Two battery leads, each 4 mm thick, run side by side along the bare aluminium floor of a combat robot, close to a spinning motor can of 35 mm diameter. They must stay on the floor through every jolt. The can's axis lies 24.5 mm above the floor, parallel to the leads and at right angles to the line between two M3 screw holes. These holes are 15.5 and 33 mm forward of the axis, and the leads pass midway between them. The floor ends 10 mm forward of the axis. Six pieces a year are wanted, and they must not chafe the silicone insulation.

A low bridge over the leads is all it takes. The opening is 9.5 mm wide and 4.2 mm high, so two 4 mm leads lie flat side by side without being pinched, and its upper corners are rounded. The bar above is 3.3 mm thick. The edges round both mouths of the opening have a radius of 1 mm, because square ones would chafe the silicone whenever the leads shake or are pulled aside.

Each foot is 8 mm long and wide, rounded at its outer end, and stands over a screw hole. It takes a brass M3 insert from below, in a hole 6 mm deep, which leaves 1.5 mm of the 7.5 mm height as a roof.

That height keeps clear of the can: the rear foot's top edge lies √(11.5² + 17²) = 20.5 mm from the axis, 3 mm outside the spinning surface.

Powder-printed PA12 does not conduct, so a chafed lead cannot short through it, and six a year justify no mould. The floor does conduct, though: two leads chafed through to it would short the battery, so the rounded mouths are no luxury.

The part in CadQuery (millimetres):

```python
"""Lead clip."""

import cadquery as cq

INSERT = {3: (4, 4), 4: (5, 6)}  # heat-set inserts: hole, length
BOSS_D = 8
CLIP_FEET_Y = (15.5, 33)
CLIP_GAP = 4.2
CLIP_HEIGHT = 7.5
CLIP_MOUTH_R = 1  # square edges would chafe the leads

rear, front = CLIP_FEET_Y
middle = (rear + front) / 2
span = front - rear - BOSS_D

gap = (
    cq.Workplane("XY", origin=(0, middle, 0))
    .box(2 * BOSS_D, span, 2 * CLIP_GAP)
    .edges("|X")
    .fillet(1)
)
clip = (
    cq.Workplane("XY", origin=(0, middle, 0))
    .slot2D(front - rear + BOSS_D, BOSS_D, 90)
    .extrude(CLIP_HEIGHT)
    .cut(gap)
)

mouths = cq.selectors.BoxSelector(
    (-BOSS_D, middle - span / 2 - 0.1, -0.1),
    (BOSS_D, middle + span / 2 + 0.1, CLIP_GAP + 0.1),
)
clip = clip.faces("<X or >X").edges(mouths).fillet(CLIP_MOUTH_R)

hole_d, insert_length = INSERT[3]
insert_seats = (
    cq.Workplane("XY")
    .pushPoints([(0, y) for y in CLIP_FEET_Y])
    .circle(hole_d / 2)
    .extrude(insert_length + 2)
)

result = clip.cut(insert_seats)
```
